- 20,000 a year: front half of the carrier that slides a socket box along a live 380 V rail. A back half meets it on the rail's centre plane.
- Datum, mm: midway between the axles (+ toward the feed), rail underside, centre plane.
- Rail: slot 11 wide, flanges rising to 2 in front, 5 behind; roof 54; earth strip 50.25, claws 48.95, 9.7 wide; side strips 16.25 from centre, claws 14.95.
- Must not enter reversed.
- Brushes 4 thick, 20 wide, heels 23, 28.5 long with spring. Front (0, 41), (−38, 27.5); back (−30, 41), (−8, 27.5); earth upward at 30.
- Axles 3 across at (±34, 9); wheels from 8.2 out.
- Box screws on 5 in front of centre at (±12, −14.5); 50 N down, 16.5 behind centre.
- Five 3 mm leads enter the box; no pull may reach the brushes.
- Between poles: 5.5 air, 10 surface.
- 35 °C hall; moulds without side cores.

Strip faces are 2 × 16.25 = 32.5 mm apart and a brush with its spring takes 28.5, so each side brush and spring crosses both halves. This half therefore has sleeves for the two front brushes and wells for the back ones' springs. Windows 20.3 mm wide pass the noses and stop the 23 mm heels.

It is injection moulded in PA6-GF30 V0, flame-retardant because it holds live brushes. Pockets, wells and lead slots all open along the pull, so no side cores are needed.

The skid runs 0.3 mm above the 2 mm flange; turned round, it would hit the 5 mm one. Slots 2.8 mm wide grip the 3 mm leads above the neck. Three 6 mm spigots line the halves up before the springs bear, and take the screws.

A screw block between an upper and a lower pocket would join them and leave a surface path of 41 − 27.5 − 4.6 = 8.9 mm, 1.1 short of the 10. Two of the blocks therefore sit at (−42, 18) and (−9, 18). Their tops lie at 22, 1.8 mm below the lower pockets' walls, and no block joins two pockets. From an upper pocket to a lower one the path leaves by a lead slot, crosses the floor, and climbs and crosses the next wall: 7.5 + 5.15 + 1.4 = 14 mm. The back half's designer is asked to move its blocks, with their spigot and screw holes, from (−36, 34.25) and (−7, 34.25) to the same two places; otherwise only the third screw finds its hole.

All three screws lie below the side springs, which press each half outward with about 10 N, at a mean height of 34.25. The halves bear on each other at the floor, at −3, so the screws together hold 10 × 37.25 / 21 = 18 N, which is little for three of them. The 50 N pull is still to be tested.

The model, in build123d:

```python
"""Carrier front."""

import math
from build123d import *

DRAFT, CORE_DRAFT = 1, 0.6
RAIL_W = 44
RAIL_H = 56
RAIL_WALL = 2
RIB = 1.5
GROOVE_PLAY = 0.2
STRIP_W = 6.3
STRIP_DEPTH = 5.75
LEVELS = (41, 27.5, 14)
STRIP_Y = RAIL_W / 2 - STRIP_DEPTH
STRIP_Z = RAIL_H - STRIP_DEPTH
BRUSH_W, BRUSH_T, BRUSH_L, BRUSH_HEEL, BRUSH_PITCH = 20, 4, 19.5, 23, 30
BRUSH_OUT = 3
BRUSH_PLAY = 0.3
SPRING_ROOM = 4.6
SPRING_WELL = 4.5
LEAD_X = 7
LEAD_DEPTH = BRUSH_L - 3
LEAD_WAY = 3.6
CARRIER_L, CARRIER_Y, CARRIER_LOW, CARRIER_WALL, POCKET_WALL, POCKET_R, NOSE = 88, 5, -4, 2, 1.4, 1, 2
NECK_L, NECK_LOW, NECK_MOUTH, MOUTH_R, NECK_SCREW = 32, -18, (17.6, 7.5), 1.5, (12, -14.5)
GUIDE_PLAY, LEAD_IN, LEAD_IN_RUN = 0.3, 1, 3  # skids over the slot's flanges; guides under the roof, astride the earth strip's claws
ROOM_Y = STRIP_W / 2 + GROOVE_PLAY + RIB + GUIDE_PLAY
BODY_Y, CARRIER_TOP, GUIDE_TOP = ROOM_Y + CARRIER_WALL, STRIP_Z - NOSE, RAIL_H - RAIL_WALL - GUIDE_PLAY
FRONT_SKID = RAIL_WALL + GUIDE_PLAY
CARRIER_SCREWS = [(-42, 18), (-9, 18), (20.8, 20)]  # clear of the pockets, so that no block shortens the surface path between poles
SCREW_BLOCK = (8.4, 8)
SPIGOT_D = 6
SPIGOT_H = 4.5
SPIGOT_TIP = 0.6
WHEEL_D = 14
WHEEL_X = 34
WHEEL_Y = 8.2
AXLE_D = 3
AXLE_PLAY = 0.2
BOSS_D = 6.2
PILOT = 2.4
SCREW_HOLE = 3.2
AXLE_Z, SLEEVE_Y = RAIL_WALL + WHEEL_D / 2, STRIP_Y - NOSE
SPRING_SEAT = STRIP_Y + SLEEVE_Y - CARRIER_WALL
BRUSH_IN = STRIP_Y + ROOM_Y - BRUSH_L
EARTH_X = BRUSH_PITCH  # a pitch ahead of all the others: earth makes first and breaks last
TAIL = BRUSH_PITCH / 2 - LEAD_X  # the lower brushes trail by this, in a tail of the carrier, so that the upper leads drop straight past them
FRONT_BRUSHES = [(0, LEVELS[0]), (-BRUSH_PITCH - TAIL, LEVELS[1])]  # L1, L2; staggered so that the four side springs balance
BACK_BRUSHES = [(-BRUSH_PITCH, LEVELS[0]), (-TAIL, LEVELS[1])]  # L3, N
POCKET = (BRUSH_HEEL + 2 * BRUSH_PLAY, BRUSH_T + 2 * BRUSH_PLAY)  # at the rim; draft takes half of the play
EARTH_Y = (BRUSH_T + BRUSH_PLAY) / 2
BAY_Y, BAY_R, BAY_ROOM = SLEEVE_Y - POCKET_WALL, 1.5, 2
BAY_X, BAY_LOW, BAY_TOP = EARTH_X + LEAD_X + BAY_ROOM, STRIP_Z - LEAD_DEPTH - BRUSH_IN - BAY_ROOM, STRIP_Z - LEAD_DEPTH + BRUSH_OUT + BAY_ROOM
BAY = [(BAY_X, BAY_LOW), (BAY_X, BAY_TOP), (19, BAY_TOP), (6.5, 27), (6.5, 12), (16, 12), (16, 24), (27, BAY_LOW)]
WIRE_GRIP, LANE, CLAMP_L, CLAMP_Z, CLAMP_PLAY = 2.8, 3.8, 21, CARRIER_LOW + CARRIER_WALL / 2, 0.3  # a slotted clamp in the carrier's floor grips the five leads
LANES = {net: (n - 2) * LANE for n, net in enumerate(("L2", "L3", "N", "L1", "PE"))}  # in this order no lead crosses another


def frontward(y):
    """Sketch plane at y that looks to the front."""
    return Plane.XZ.offset(-y)


def pair(x, z):
    return [(-x, z), (x, z)]


def bores(y, places, diameter, depth):
    """Cored holes that run from y toward the front."""
    with BuildPart() as pins:
        with BuildSketch(frontward(y)):
            with Locations(places):
                Circle(diameter / 2)
        extrude(amount=depth, taper=CORE_DRAFT)
    return pins.part


def carrier_outline(inset, top):
    with BuildSketch() as outline:
        for x, length, low in ((-TAIL / 2, CARRIER_L + TAIL, CARRIER_LOW), (0, NECK_L, NECK_LOW)):
            with Locations((x, low + inset)):
                Rectangle(length - 2 * inset, top - low - 2 * inset, align=(Align.CENTER, Align.MIN))
    return outline.sketch


def carrier_blank():
    outline = carrier_outline(0, GUIDE_TOP)
    with BuildPart() as blank:
        with BuildSketch(Plane.XZ) as side:
            add(outline)
            chamfer(side.vertices().group_by(Axis.Y)[-1], CARRIER_WALL)
        extrude(amount=BODY_Y, taper=CORE_DRAFT)
    return blank.part


def runway(start, level, entry):
    """What is cut away from start up to a guiding face, with a lead-in at each end; entry is that of the leading end."""
    tail, end = -CARRIER_L / 2 - TAIL, CARRIER_L / 2
    with BuildSketch() as way:
        Polygon((tail, start), (end, start), (end, level + entry), (end - LEAD_IN_RUN * entry, level),
                (tail + LEAD_IN_RUN * LEAD_IN, level), (tail, level + LEAD_IN), align=None)
    return way.sketch


def under_skid(level):
    """A skid lifts the carrier's nose by as much as the earth brush can press it down."""
    return runway(NECK_LOW, level, BRUSH_OUT)


def guide_channel():
    floor = Plane((0, 0, CARRIER_TOP), x_dir=(1, 0, 0), z_dir=(0, -math.tan(math.radians(CORE_DRAFT)), -1))
    with BuildPart() as channel:
        extrude(floor * runway(-ROOM_Y, ROOM_Y, LEAD_IN), CARRIER_TOP - RAIL_H)
    return channel.part


def earth_pocket(grow):
    """Room of the earth brush and of its spring below."""
    top = CARRIER_TOP - CARRIER_WALL
    with BuildSketch() as pocket:
        for width, depth in ((POCKET[0], BRUSH_L + BRUSH_IN), (SPRING_ROOM, SPRING_SEAT)):
            with Locations((EARTH_X, STRIP_Z - depth - grow)):
                Rectangle(width + 2 * grow, top - STRIP_Z + depth + 2 * grow, align=(Align.CENTER, Align.MIN))
    return pocket.sketch


def lead_bay(grow):
    with BuildSketch() as bay:
        Polygon(*BAY, align=None)
        fillet(bay.vertices(), BAY_R)
        if grow:
            offset(amount=grow)
    return bay.sketch


def wire_slots(places):
    """Round-bottomed slots that pinch a wire which lies along each place's z; they open toward its y."""
    with BuildPart() as slots:
        with BuildSketch(*places):
            with Locations((0, WIRE_GRIP / 2)):
                SlotOverall(2 * WIRE_GRIP, WIRE_GRIP, rotation=90)
        extrude(amount=CARRIER_WALL, both=True)
    return slots.part


def carrier_half(brushes, springs, skid):
    """A tray with its rim on y = 0: sleeves for its own two brushes, wells for the springs of the opposite two."""
    sleeve = [size + 2 * POCKET_WALL for size in POCKET]
    blank, channel, step = carrier_blank(), guide_channel(), under_skid(skid)
    duct, sill = carrier_outline(CARRIER_WALL, AXLE_Z + BOSS_D), under_skid(skid + CARRIER_WALL)
    earth, earth_walls = earth_pocket(0), earth_pocket(POCKET_WALL)
    with BuildPart() as half:
        add(blank)
        add(channel, mode=Mode.SUBTRACT)
        extrude(frontward(-CARRIER_Y) * step, BODY_Y, mode=Mode.SUBTRACT)
        extrude(Plane.XZ * duct, CARRIER_Y - CARRIER_WALL, mode=Mode.SUBTRACT)
        with BuildSketch(Plane.XZ):  # room for the leads
            with Locations((-TAIL / 2, 0)):
                Rectangle(CARRIER_L + TAIL - 2 * CARRIER_WALL, CARRIER_TOP - CARRIER_WALL, align=(Align.CENTER, Align.MIN))
            add(sill, mode=Mode.SUBTRACT)
        extrude(amount=ROOM_Y, taper=CORE_DRAFT, mode=Mode.SUBTRACT)
        with BuildSketch(Plane.XZ):  # walls of the pockets, and bosses
            add(earth_walls)
            with Locations(brushes + springs):
                RectangleRounded(*sleeve, POCKET_R)
            with Locations(CARRIER_SCREWS):
                Rectangle(*SCREW_BLOCK)
            with Locations(pair(WHEEL_X, AXLE_Z)):
                Circle(BOSS_D / 2)
        extrude(amount=ROOM_Y, taper=-CORE_DRAFT)
        with BuildSketch(Plane.XZ):
            with Locations(pair(*NECK_SCREW)):
                Circle(BOSS_D / 2)
            with Locations((0, CLAMP_Z)):  # the floor runs on across the neck: it clamps the leads, and keeps brush dust out of the box
                Rectangle(NECK_L, CARRIER_WALL)
        extrude(amount=CARRIER_Y - CARRIER_WALL)
        with BuildSketch(frontward(-BODY_Y)):
            with Locations(brushes):
                Rectangle(*sleeve)
            with Locations(springs):
                Circle(SPRING_WELL / 2 + POCKET_WALL)
        extrude(amount=SLEEVE_Y - BODY_Y, taper=CORE_DRAFT)
        with BuildSketch(frontward(-BODY_Y)):  # axle bearings
            with Locations(pair(WHEEL_X, AXLE_Z)):
                Circle(BOSS_D / 2)
        extrude(amount=WHEEL_Y - AXLE_PLAY - BODY_Y)
        with BuildSketch(Plane.XZ):
            with Locations(brushes):
                Rectangle(*POCKET)
            with Locations(springs):
                Circle(SPRING_WELL / 2)
        extrude(amount=SLEEVE_Y - CARRIER_WALL, taper=CORE_DRAFT, mode=Mode.SUBTRACT)
        with BuildSketch(Plane.XZ):  # heels of the opposite brushes, and slots in which the leads follow the whole stroke
            with Locations(springs):
                Rectangle(*POCKET)
            with Locations([(x + LEAD_X, z - POCKET[1] / 2) for x, z in brushes + springs]):
                Rectangle(LEAD_WAY, 3 * POCKET_WALL)
        extrude(amount=ROOM_Y, taper=CORE_DRAFT, mode=Mode.SUBTRACT)
        with BuildSketch(Plane.XZ):  # windows that pass a brush's nose and stop its heel
            with Locations(brushes):
                Rectangle(BRUSH_W + 2 * BRUSH_PLAY, POCKET[1])
        extrude(amount=SLEEVE_Y, taper=CORE_DRAFT, mode=Mode.SUBTRACT)
        with BuildSketch(Plane.XZ):  # the earth brush's pocket and window
            add(earth)
            with Locations((EARTH_X, CARRIER_TOP)):
                Rectangle(BRUSH_W + BRUSH_PLAY, 3 * CARRIER_WALL)
        extrude(amount=EARTH_Y, mode=Mode.SUBTRACT)
        extrude(frontward(-EARTH_Y - CARRIER_WALL) * earth, BODY_Y, mode=Mode.SUBTRACT)  # its floor is cored from outside
        with Locations(Plane.XZ):
            with Locations(pair(WHEEL_X, AXLE_Z)):
                Hole((AXLE_D + AXLE_PLAY) / 2)
            with Locations(pair(*NECK_SCREW)):
                Hole(SCREW_HOLE / 2)
    return half.part


bay, bay_walls = lead_bay(0), lead_bay(POCKET_WALL)
with BuildPart() as half:
    add(carrier_half(FRONT_BRUSHES, BACK_BRUSHES, FRONT_SKID))
    with BuildSketch(Plane.XZ):
        with Locations(CARRIER_SCREWS):
            Circle(SPIGOT_D / 2)
    extrude(amount=-SPIGOT_H, taper=DRAFT)
    chamfer(half.edges().group_by(Axis.Y)[-1], SPIGOT_TIP)
    add(bores(SPIGOT_H, CARRIER_SCREWS, PILOT, SPIGOT_H + ROOM_Y), mode=Mode.SUBTRACT)
    extrude(frontward(-EARTH_Y - CARRIER_WALL) * bay_walls, SLEEVE_Y - EARTH_Y - CARRIER_WALL, taper=CORE_DRAFT)
    extrude(Plane.XZ * bay, BAY_Y, taper=CORE_DRAFT, mode=Mode.SUBTRACT)
    with BuildSketch(Plane.XZ):  # the clamp's teeth keep the leads in their lanes while the back half goes on
        with Locations((0, CLAMP_Z)):
            Rectangle(CLAMP_L, CARRIER_WALL)
    extrude(amount=CLAMP_PLAY - WIRE_GRIP / 2)
    add(wire_slots([Pos(x, 0, CLAMP_Z) for x in LANES.values()]), mode=Mode.SUBTRACT)
    with BuildSketch(Plane.XZ):  # the leads leave the neck under a rounded edge, toward the front of the box
        with Locations((0, NECK_LOW + CARRIER_WALL)):
            Rectangle(*NECK_MOUTH, align=(Align.CENTER, Align.MIN))
    extrude(amount=CARRIER_Y, mode=Mode.SUBTRACT)
    fillet(half.edges().sort_by_distance((0, CARRIER_WALL - CARRIER_Y, NECK_LOW + CARRIER_WALL + NECK_MOUTH[1]))[0], MOUTH_R)

result = half.part
```
